On top of a truck's mast sits a box of electronics. It needs a cover for its top and upper front that also carries a navigation scanner. Datum: the box's top face, at the middle of its back edge; x forward.
- Box: 690 wide, 140 deep. Four M5 threads in its top at x 22 and 114, y ±300. Between x 42 and 102 its top is open.
- Front panel below: its upper edge is 53 down. Four of its screws, heads 9.5 across, lie 65 down at y ±110 and ±250 and reach x 140.8. They must come out with the scanner left in place.
- Camera: looks forward through a 72 x 20 window, centred 30 down.
- Scanner: 0.3 kg, two M5 screws from below at (48, -20) and (88, 20), socket at (68, 0). A hood is joined on round it.
- Stay within 160 of the back edge.
- 300 a year, indoors.

The cap is a sheet of 2 mm DC01, laser-cut and bent once to an L. It carries only a light scanner, and this steel bends cleanly and lets the hood be welded on.

It is 694 wide, 2 beyond the box on each side. The top reaches 145 forward. That puts the front's inner face at x 143, a good 2 mm clear of the panel's screw heads.

The front hangs down 77 below the box's top and overlaps the panel by 24, so dust can't fall into the joint. It therefore covers the panel's screws. Four 11 mm holes in front of them let the screws out, and the scanner keeps its setting when the panel comes off.

The camera's opening is 80 × 28, 4 larger all round than its window, so the cap's edge stays out of the picture.

The top has four 6.5 holes with play for the M5 screws, two 5.5 holes for the scanner and a 22 mm hole for its plug.

CAD program (build123d, mm):

```python
"""Head cap. The box's back edge is at x = 150; z = 0 is the cap's top face, 2 above the box's."""

import math
from build123d import *

MAST_DEPTH = 130
TIE_T = 20
HEAD_BACK = MAST_DEPTH + TIE_T
HEAD_Y = 340
HEAD_TOP = 1925
HEAD_CHEEK_T = 5
FASCIA_BOLT_Y = (-250, -110, 110, 250)
FASCIA_BOLT_Z = 1860
CAP_T, CAP_FRONT, CAP_Z, CAP_BOLT_X, CAP_BOLT_Y = 2, 295, 1848, (172, 264), (-300, 300)
CAP_TOP = HEAD_TOP + CAP_T
LIDAR_X = 218
LIDAR_PITCH = 40
CAMERA_WINDOW = (72, 20)
CAMERA_Z = 1895
CLEAR = {3: 3.4, 4: 4.5, 5: 5.5, 6: 6.6, 8: 9, 10: 11, 12: 13.5, 16: 17.5}  # ISO 273
DOWN = (Align.CENTER, Align.CENTER, Align.MAX)
Z = Vector(0, 0, 1)
SIDES = (-1, 1)
SIDE_VIEW = Plane.XZ  # sketch in x and z


def outline(plane, points):
    """A face through the corners (u, v) or (u, v, radius)."""
    edges, ends = [], []
    for before, here, after in zip([points[-1], *points], points, [*points[1:], points[0]]):
        p = Vector(*here[:2])
        back, ahead = (Vector(*before[:2]) - p).normalized(), (Vector(*after[:2]) - p).normalized()
        radius, half = here[2] if len(here) > 2 else 0, math.radians(back.get_angle(ahead)) / 2
        ends.append((p + back * radius / math.tan(half), p + (back + ahead).normalized() * radius * (1 / math.sin(half) - 1), p + ahead * radius / math.tan(half)) if radius else (p, None, p))
    for (start, middle, end), (following, _, _) in zip(ends, [*ends[1:], ends[0]]):
        if middle is not None:
            edges.append(Edge.make_three_point_arc(start, middle, end))
        if (following - end).length > 1e-6:
            edges.append(Edge.make_line(end, following))
    face = Face(Wire(edges))
    return plane.location * (face if face.normal_at().Z > 0 else -face)


def folded(plane, path, thickness, radius):
    """The section of a bent sheet: one face follows the path, the metal lies to its left."""
    points = [Vector(*p) for p in path]
    ways = [(b - a).normalized() for a, b in zip(points, points[1:])]
    near, far = [], []
    for p, a, b in zip(points, [ways[0], *ways], [*ways, ways[-1]]):
        turn = a.cross(b).Z
        q = p + Z.cross(a + b) * thickness / (1 + a.dot(b))
        radii = (0, 0) if abs(turn) < 1e-9 else (radius + thickness, radius) if turn > 0 else (radius, radius + thickness)
        near.append((p.X, p.Y, radii[0]))
        far.append((q.X, q.Y, radii[1]))
    return outline(plane, near + far[::-1])


def hole(diameter, depth):
    Cylinder(diameter / 2, depth, align=DOWN, mode=Mode.SUBTRACT)


LIDAR_BOLTS = [(LIDAR_X + s * LIDAR_PITCH / 2, s * LIDAR_PITCH / 2) for s in SIDES]

with BuildPart() as part:
    extrude(folded(SIDE_VIEW, [(CAP_FRONT, CAP_Z - CAP_TOP), (CAP_FRONT, 0), (HEAD_BACK, 0)], CAP_T, CAP_T), amount=HEAD_Y + HEAD_CHEEK_T + 2, both=True)
    with Locations([(x, y) for x in CAP_BOLT_X for y in CAP_BOLT_Y]):
        hole(6.5, CAP_T)
    with Locations(LIDAR_BOLTS):
        hole(CLEAR[5], CAP_T)
    with Locations((LIDAR_X, 0)):
        hole(22, CAP_T)
    with BuildSketch(Plane.YZ.offset(CAP_FRONT)):
        with Locations((0, CAMERA_Z - CAP_TOP)):
            RectangleRounded(CAMERA_WINDOW[0] + 8, CAMERA_WINDOW[1] + 8, 6)
        with Locations([(y, FASCIA_BOLT_Z - CAP_TOP) for y in FASCIA_BOLT_Y]):
            Circle(11 / 2)  # the front panel's screws come out here, so that the scanner stays set
    extrude(amount=-CAP_T, mode=Mode.SUBTRACT)

result = part.part
```
